The flange of our robot's wrist is driven by a thin shaft that runs the length of the forearm, inside a hollow shaft with an 11 mm bore. Design the thin one; we need 1,500 a year.

Datum is the rear face of the bevel pinion on its front end, with forward positive. The pinion has an 8 mm bore, is 14 mm long overall and has a 14 mm hub that may be drilled across. Two bushes with 10 mm bore carry the shaft, at -10 to -1 mm and -679 to -670 mm. A 1 mm shim ring fills the gap between the front bush and the pinion. An O-ring at -670 to -668 mm seals on the shaft and keeps the oils of the two ends apart. A gear wheel with 10 mm bore and a keyway for a 3 × 3 × 10 key sits from -693 to -679 mm and must not creep backward; a 1 mm shim ring goes behind it. A wall stands at -705 mm.

Torque peaks at 4.1 N·m, at about 500 rpm. Both ends run in oil.

The bushes and the 11 mm bore around it set the diameter at 10 mm. I take ground C45 bar, whose surface can run in the bushes and the O-ring as bought, and machine only the ends.

In front the shaft steps down to 8 mm for the bevel pinion, and the step sets the pinion's position. A 3 mm cross pin carries the torque. Each end of the pin sees about 0.5 kN, or some 72 N/mm² in shear.

At the rear there is a seat for the 3 mm key and a circlip groove behind the wheel and its shim. Both must be deburred well, as they pass through the O-ring when the shaft goes in from the front. The shaft ends 8 mm short of the wall.

Its weakness is twist, not strength. Over 690 mm it winds up by about 36 mrad at peak torque, while the shear stress in the plain bar is only 21 N/mm². A stiffer shaft would need a larger bore round it.

CAD program (CadQuery, mm):

```python
"""Inner shaft. z points forward; the brief's datum, the rear face of the bevel pinion, lies at z = 627."""

import cadquery as cq

EDGE = 0.5
TIGHT = 0.02
KEY_DEPTH = 1.8  # DIN 6885, in shaft
INNER_SHAFT_D, INNER_SHAFT_ENDS, BEVEL_PIN_Z = 10, (-70, 640), 631.5
PINION_Z, PINION_BORE, PINION_PIN_D = 627, 8, 3
KEY_WIDTH, KEY_LENGTH, KEY_MIDDLE = 3, 10, -59
CLIP_GROOVE_D, CLIP_THICK, CLIP_Z = 9.6, 1, -66.9  # DIN 471, behind the face at z
CLIP_PLAY = 0.1  # in its groove; the shim between wheel and circlip takes it up

# The turned shaft, with a lead-in chamfer on each outer corner
shaft = (
    cq.Workplane("XY", origin=(0, 0, INNER_SHAFT_ENDS[0]))
    .circle(INNER_SHAFT_D / 2)
    .extrude(PINION_Z - INNER_SHAFT_ENDS[0])
    .faces("|Z").edges()
    .chamfer(EDGE)
)
journal = (
    cq.Workplane("XY", origin=(0, 0, PINION_Z))
    .circle((PINION_BORE + TIGHT / 2) / 2)
    .extrude(INNER_SHAFT_ENDS[1] - PINION_Z)
    .faces(">Z").edges()
    .chamfer(EDGE)
)

# Circlip groove
clip_groove = (
    cq.Workplane("XY", origin=(0, 0, CLIP_Z))
    .circle(INNER_SHAFT_D / 2 + 0.5)
    .circle(CLIP_GROOVE_D / 2)
    .extrude(-(CLIP_THICK + CLIP_PLAY))
)

# Key seat
key_seat = (
    cq.Workplane("YZ", origin=(INNER_SHAFT_D / 2 - KEY_DEPTH, 0, KEY_MIDDLE))
    .slot2D(KEY_LENGTH, KEY_WIDTH, 90)
    .extrude(KEY_DEPTH + 1)
)

# Cross hole for the bevel pinion's pin
pin_hole = (
    cq.Workplane("YZ", origin=(0, 0, BEVEL_PIN_Z))
    .circle(PINION_PIN_D / 2)
    .extrude(PINION_BORE / 2 + 1, both=True)
)

result = shaft.union(journal).cut(clip_groove).cut(key_seat).cut(pin_hole)
```
